Operators of a die bonder use a computer mouse while standing at its magazine shelf. Design the tray for the mouse. We build 300 machines a year, with one tray each.

- It hangs on the shelf's front skirt, a vertical steel sheet 3 mm thick that reaches from 1,017 to 1,089 mm above the floor.
- The skirt has two 4.5 mm holes, 1,026.5 mm above the floor, 39.5 and 179.5 mm from the cabinet's side face. Nuts fit behind them.
- The tray's top lies 1,039 mm above the floor.
- A rubber mat of 205 x 98 x 2 mm must lie flat on it.
- The cabinet's side face bounds it on the left, and the cabinet's front plane is 150 mm ahead of the skirt. Stay within both.
- A hand rests on the tray, so no long cut edge may point at it.

A flat top with its edges turned down gives the mat a seat and the hand a smooth rim. I cut it from 2.5 mm DC01 steel, bend it and powder coat it. Laser and press brake suit 300 a year.

The top measures 215 x 108 mm. The bends have an outside radius of 5 mm, so a flat of 205 x 98 mm remains, just the mat's size. With 108 mm of depth the tray ends 42 mm behind the cabinet's front.

All four flanges are 18 mm deep. They stiffen the sheet and point its long cut edges at the floor. Each stops 5.5 mm short of the corners, so the bends do not run into each other and no corner needs welding.

The rear flange lies on the skirt and has two 4.5 mm holes, 140 mm apart and 12.5 mm below the top. M4 screws go in from under the tray, so their heads stay clear of mat and hand.

The part in build123d (millimetres):

```python
"""Mouse tray. Its top is z = 0 and its back y = 0."""

from typing import NamedTuple
from build123d import *

REAR = (0, 1, 0)
FRONT = (0, -1, 0)
DOWN = (0, 0, -1)
HERE = Location()
BOTH = (-1, 1)
CAP = "ISO4762"
BUTTON = "ISO7380"
SUNK = "ISO10642"
CLEARANCE = {2: 2.4, 3: 3.4, 4: 4.5, 5: 5.5, 6: 6.6, 8: 9, 10: 11, 12: 13.5}
CAP_HEAD = {2: 3.8, 3: 5.5, 4: 7, 5: 8.5, 6: 10, 8: 13, 10: 16, 12: 18}


def facing(point, way, x=None):
    """The place at point whose z axis runs along way."""
    return Location(Plane(point, z_dir=way, x_dir=x))


def grid(xs, ys, zs):
    xs, ys, zs = ([v] if isinstance(v, (int, float)) else v for v in (xs, ys, zs))
    return [(x, y, z) for x in xs for y in ys for z in zs]


def pair(apart, middle=0):
    return (middle - apart / 2, middle + apart / 2)


class Screws(NamedTuple):
    """One screwed joint. The heads bear at seats, sink under the face; grip is the thickness that they clamp. On moving bodies they are set in thread locker."""

    size: int
    length: float
    grip: float
    seats: tuple
    sink: float
    head: str

    def at(self, *places):
        return self._replace(seats=tuple(place * seat for place in places for seat in self.seats))


def screws(size, length, grip, way, points, sink=0, head=CAP):
    return Screws(size, length, grip, tuple(facing(point, way) * Pos(0, 0, -sink) for point in points), sink, head)


SHEET = 1.5
SHELF_T = 3
MOUSE_TRAY = (215, 108, 18)
MOUSE_TRAY_T = 2.5
MOUSE_TRAY_SCREWS = screws(4, 10, MOUSE_TRAY_T + SHELF_T, FRONT, grid(pair(140), -MOUSE_TRAY_T, -12.5), head=BUTTON)


def span(size):
    return pair(size) if isinstance(size, (int, float)) else tuple(sorted(size))


def block(x, y, z, r=0, along=Axis.Z, mode=Mode.ADD):
    """A box, with radius r on the edges along one axis."""
    (x0, x1), (y0, y1), (z0, z1) = span(x), span(y), span(z)
    box = Solid.make_box(x1 - x0, y1 - y0, z1 - z0, Plane((x0, y0, z0)))
    add(box.fillet(r, box.edges().filter_by(along)) if r else box, mode=mode)


def outline(points):
    """A sketch through (u, v) or (u, v, corner radius)."""
    with BuildSketch() as sketch:
        with BuildLine():
            Polyline(*(point[:2] for point in points), close=True)
        make_face()
        for u, v, r in (point for point in points if len(point) == 3):
            fillet(sketch.vertices().sort_by_distance((u, v, 0))[0], r)
    return sketch.sketch


def folded(points, t=SHEET, r=None):
    """The section of a sheet that lies to the left of a path, bent at an inside radius of r or one thickness."""
    path, r = [Vector(*point) for point in points], r or t
    ways = [(b - a).normalized() for a, b in zip(path, path[1:])]
    near, far = [], []
    for point, a, b in zip(path, ways[:1] + ways, ways + ways[-1:]):
        other = point + Vector(-a.Y - b.Y, a.X + b.X) * (t / (1 + a.dot(b)))
        turn = a.cross(b).Z
        radii = ((), ()) if abs(turn) < 1e-6 else ((r + t,), (r,)) if turn > 0 else ((r,), (r + t,))
        near.append((point.X, point.Y, *radii[0]))
        far.append((other.X, other.Y, *radii[1]))
    return outline(near + far[::-1])


def flange(start, end, out, up, high, t=SHEET):
    """An edge flange on the outer corner from start to end, with a relief at each end. It stands along up; out points off the sheet."""
    plane = Plane(start, x_dir=out, z_dir=Vector(out).cross(Vector(up)))
    run, relief = Vector(end) - Vector(start), 2 * t + 0.5
    way = run.normalized()
    extrude(plane * outline([(-2 * t, 0), (0, 0), (0, t), (-2 * t, t)]), amount=run.length, dir=way, mode=Mode.SUBTRACT)
    extrude(Pos(way * relief) * (plane * folded([(-3 * t, 0), (0, 0), (0, high)], t)), amount=run.length - 2 * relief, dir=way)


def drill(*joints, at=HERE):
    """Clearance holes, counterbores and countersinks for these screws, in a piece that lies at at."""
    tools = []
    for s in joints:
        for seat in s.seats:
            plane, d = Plane(at.inverse() * seat), CLEARANCE[s.size]
            tools.append(Solid.make_cylinder(d / 2, s.grip, plane.offset(-s.grip)))
            if s.sink:
                tools.append(Solid.make_cylinder((CAP_HEAD[s.size] + (1 if s.size > 3 else 0.5)) / 2, s.sink, plane))
            if s.head == SUNK:
                deep = 1.12 * s.size - d / 2
                tools.append(Solid.make_cone(d / 2, 1.12 * s.size, deep, plane.offset(-deep)))
    add(tools, mode=Mode.SUBTRACT)


wide, deep, high = MOUSE_TRAY
with BuildPart() as tray:
    block(wide, (-deep, 0), (-MOUSE_TRAY_T, 0))
    for y, out in ((-deep, FRONT), (0, REAR)):
        flange(*grid(pair(wide), y, 0), out, DOWN, high, MOUSE_TRAY_T)
    for side in BOTH:
        flange(*grid(side * wide / 2, (-deep, 0), 0), (side, 0, 0), DOWN, high, MOUSE_TRAY_T)
    drill(MOUSE_TRAY_SCREWS)

result = tray.part
```
